- Backs the coil spring of a motor brush and closes the tunnel behind it, so that carbon dust stays in.
- Datum: a ledge in the plastic brush holder, 16.5 mm from the motor's axis; outward is positive.
- Pocket outside the ledge: 6 mm across the motor and 5.2 mm along it, open outward. The holder is round outside, so the pocket is about 1.5 mm deep in the middle and 1.2 mm at the two sides that stand 6 mm apart. The tunnel inside the ledge is 4.2 mm wide.
- Spring: 3.6 mm outside, 3.1 mm inside, pushing outward with 1.2 N at most. The back of a new brush lies 4 mm inside the datum.
- A cover slides past later, 2.1 mm outside the datum.
- It goes in by hand together with the spring, which must not drop off or tip.
- Warm, dusty and near sparks; it must insulate.
- Two in each motor, 2,000 a year.

The spring pushes with only 1.2 N, so a light press fit holds the plug. I make it 6.08 mm across a 6 mm pocket and leave the other side at 5.2 mm, so it grips in one direction only.

The plate is 1.5 mm thick. It rests on the ledge and ends below the passing cover, with about 0.4 mm left at its corners. If it ever creeps outward, the cover stops it long before it leaves the pocket.

A 3.3 mm pip, 1.2 mm long, holds the spring. A pip of 3.1 mm, the spring's own inside, would have no press, and a spring wound slightly wide would drop off. The further 0.2 mm opens the spring's end coil, so that it grips. I ask for springs wound within 0.1 mm of their inside diameter, as is usual at this size, and hold the pip within 0.05 mm, so at least 0.05 mm of press is left. The opened coil is 3.8 mm outside and clears the 4.2 mm tunnel. Plug and spring go in as one piece, and 2.8 mm remains between the pip and a new brush. Chamfers of 0.3 mm on the pip and the front edges help both to start.

Glass-filled, flame-retardant PBT insulates and stands the heat. The shape comes out of a straight pull, with the gate on the back, away from the faces that seat.

CAD program (CadQuery, mm):

```python
"""Brush plug. The spring bears on z = 0; the rear cover passes close over the plug's back."""

import cadquery as cq

EDGE = 0.3  # usual broken edge and lead-in
BRUSH_W = 5
BRUSH_PLAY = 0.2
SPRING_D = 3.6
SPRING_WIRE = 0.25
BRUSH_PLUG_W = 6
BRUSH_PLUG_T = 1.5
BRUSH_PLUG_PRESS = 0.08
SPRING_PIP_L = 1.2  # it reaches into the spring's end
SPRING_PIP_PRESS = 0.2  # opens the end coil, so that the spring stays on

pip = SPRING_D - 2 * SPRING_WIRE + SPRING_PIP_PRESS

result = (
    cq.Workplane("XY")
    .box(BRUSH_W + BRUSH_PLAY, BRUSH_PLUG_W + BRUSH_PLUG_PRESS, BRUSH_PLUG_T, centered=(True, True, False))
    .faces("<Z")
    .edges()
    .chamfer(EDGE)
    .union(cq.Workplane("XY").circle(pip / 2).extrude(-SPRING_PIP_L).faces("<Z").edges().chamfer(EDGE))
)
```
